- Job: close the service opening in the side of a drive case with mains electronics inside.
- Opening: M10 × 1 thread through a wall about 8 mm thick. A recess 13 mm across and 1.14 mm deep round it holds a 10 × 1.5 mm O-ring; the flat face outside the recess is 17 mm across.
- Position: the face lies 115 mm from the pump's axis. A plate reaching out to 117 mm starts 8 mm above the opening's centre.
- Nothing may stick into the case, where live parts lie.
- Protection IP54, in rooms at 5–40 °C. There is no pressure across the plug.
- It is opened rarely, with a simple hand tool.
- The pump is built 600 times a year, with one plug each.

Only dust and splashed water have to be kept out. The O-ring does that once the head meets the face, squeezed from 1.5 to 1.14 mm, so little torque is needed.

A slot 1.6 mm wide and deep is therefore enough, and a screwdriver turns it from straight outside. A spanner would foul the plate, which begins 0.5 mm above the head.

The round head is 15 mm across. It covers the 13 mm recess with 1 mm to spare all round, and turns freely in the 17 mm face. The shank is 7 mm long and ends inside the wall, away from the live parts.

The plug is turned from stainless steel 304, which does not rust when splashed and needs no coating. The slot is milled, and tumbling takes off the burrs.

The model, in FreeCAD:

```python
"""Service plug."""

import FreeCAD as App
import Part
from FreeCAD import Vector

# M10 fine thread
d, pitch = 10, 1

# Service plug
length, head_d, head_h, edge, key = 7, 15, 4.5, 0.6, 1.6


def half_section(*corners):
    """The half section of a round piece, from (radius, z) corners."""
    points = [Vector(x, 0, z) for x, z in corners]
    return Part.Face(Part.makePolygon(points + points[:1]))


def stud(d, pitch, length):
    """A male thread under a shoulder at z = 0, from its chamfered tip to its relief."""
    r, root, relief = d / 2, round(d / 2 - 0.75 * pitch, 1), 2 if pitch <= 1 else 2.5
    return [(root, -length), (r, r - root - length), (r, -relief), (root, -relief), (root, 0)]


r, top = head_d / 2, head_h
plug_section = half_section((0, -length), *stud(d, pitch, length), (r, 0), (r, top - edge), (r - edge, top), (0, top))
plug = plug_section.revolve(Vector(0, 0, 0), Vector(0, 0, 1), 360)

# Screwdriver slot, open at both ends and at the top
slot = Part.makeBox(head_d + 2, key, key + 1, Vector(-r - 1, -key / 2, top - key))

result = plug.cut(slot)
Part.show(result)
```
